A small glass door closes a heated food locker. It swings about a horizontal shaft near its top, and needs a fitting at each upper corner to join glass and shaft. There are eight doors, so 1,600 fittings a year.

- The glass is 250 × 150 × 6 mm and weighs 0.56 kg. Its front face lies 2 mm behind the door's front.
- The shaft is 12 mm in diameter. Its axis lies 25 mm behind the door's front and 22 mm below its top edge.
- The finished door may be 260 mm wide; the locker's walls are 264 apart.
- The drive can put 1.5 N m into the door before its clutch slips.
- No holes in the glass.
- The fitting is visible to customers. It sees steam, 60 °C and daily wiping.

Without holes in the glass, the fitting has to be bonded, so it needs area. A 60 mm square of 2 mm 304 lies on the front of the pane and overlaps it by about 55 mm. If one fitting took the whole 1.5 N m, the bond's edge stress would be 6 × 1,500 / (55 × 60²) = 0.045 MPa, which is very low for a structural adhesive.

One edge folds back by 35 mm, past the side of the glass, and takes the shaft in a 12.3 mm hole 25 mm behind the front. The shaft is welded there before the glass is bonded.

The flange has two such holes, 8 mm either side of its middle. Turned over, the same piece fits the other corner, so one part number covers all 1,600. The web between the holes is 3.7 mm. Laser cutting, edge breaking and a single bend make it.

Square corners and edges left sharp by the laser could cut a customer who reaches in for the food, or whoever wipes the door. So the four free corners have a 3 mm radius in the laser cut, and all edges are broken by about 0.3 mm before the bend.

CAD program (build123d, mm):

```python
"""Door clamp. One of the two squares at the top of a door; the same piece serves both sides.

The door's front is z = 0, and z points to the back. The origin is the square's middle, 30 below the door's top edge; x points to the door's side.
"""

import math
from build123d import *

DOOR_H = 150
CLAMP = 60
CLAMP_CORNER = 3  # radius of the free corners; all edges are also broken by 0.3 before the bend, which isn't drawn
DOOR_AXIS_Y = 25
DOOR_AXIS_Z = 128
DOOR_SHAFT = 12
CUT = Mode.SUBTRACT


def block(x0, x1, y0, y1, z0, z1, mode=Mode.ADD):
    with Locations(((x0 + x1) / 2, (y0 + y1) / 2, (z0 + z1) / 2)):
        Box(abs(x1 - x0), abs(y1 - y0), abs(z1 - z0), mode=mode)


def rod(d, z0, z1, at=((0, 0),), plane=Plane.XY, mode=Mode.ADD):
    with Locations(*[plane.location * Pos(x, y, (z0 + z1) / 2) for x, y in at]):
        Cylinder(d / 2, abs(z1 - z0), mode=mode)


def bent(t, *legs):
    """Section of a bent sheet that starts along x with its metal above. A leg is a length, or a bend (degrees to the left, inside radius)."""
    def side(offset):
        spot, heading, edges = Vector(0, offset), Vector(1, 0), []
        for leg in legs:
            if isinstance(leg, tuple):
                angle, inside = leg
                arm = heading.rotate(Axis.Z, -90) * (inside + t - offset if angle > 0 else -inside - offset)
                edges.append(Edge.make_three_point_arc(*[spot - arm + arm.rotate(Axis.Z, angle * f) for f in (0, 0.5, 1)]))
                heading = heading.rotate(Axis.Z, angle)
            else:
                edges.append(Edge.make_line(spot, spot + heading * leg))
            spot = edges[-1] @ 1
        return edges
    low, high = side(0), side(t)
    return Face(Wire([*low, Edge.make_line(low[-1] @ 1, high[-1] @ 1), *high[::-1], Edge.make_line((0, t), (0, 0))]))


def strip(start, heading, up, width, t, *legs):
    """A bent strip, centred on start; its metal lies on the side of up."""
    across = Vector(heading).cross(Vector(up))
    section = Plane(Vector(start) - across * width / 2, heading, across) * bent(t, *legs)
    extrude(section, width, dir=across)


def tray(w, h, t, right=0, back=0, left=0, front=0, r=None):
    """A sheet of w by h outside on z = 0 with flanges of these outside heights, and open corners. The radii are r, or one thickness."""
    r = r or t
    x0, x1 = -w / 2 + (r + t) * bool(left), w / 2 - (r + t) * bool(right)
    y0, y1 = -h / 2 + (r + t) * bool(front), h / 2 - (r + t) * bool(back)
    block(x0, x1, y0, y1, 0, t)
    x, y = (x0 + x1) / 2, (y0 + y1) / 2
    for high, start, heading, width in ((right, (x1, y), (1, 0), y1 - y0), (back, (x, y1), (0, 1), x1 - x0), (left, (x0, y), (-1, 0), y1 - y0), (front, (x, y0), (0, -1), x1 - x0)):
        if high:
            strip(start, heading, (0, 0, 1), width, t, (math.copysign(90, high), r), abs(high) - r - t)


with BuildPart() as clamp:
    tray(CLAMP, CLAMP, 2, right=DOOR_AXIS_Y + 10)
    fillet(clamp.edges().filter_by(Axis.Z).group_by(Axis.X)[0], CLAMP_CORNER)  # on the pane
    fillet(clamp.edges().filter_by(Axis.X).group_by(Axis.Z)[-1], CLAMP_CORNER)  # on the flange
    offset = DOOR_AXIS_Z - DOOR_H + CLAMP / 2
    rod(DOOR_SHAFT + 0.3, CLAMP / 2 - 3, CLAMP / 2, [(offset, DOOR_AXIS_Y), (-offset, DOOR_AXIS_Y)], Plane.YZ, CUT)

result = clamp.part
```
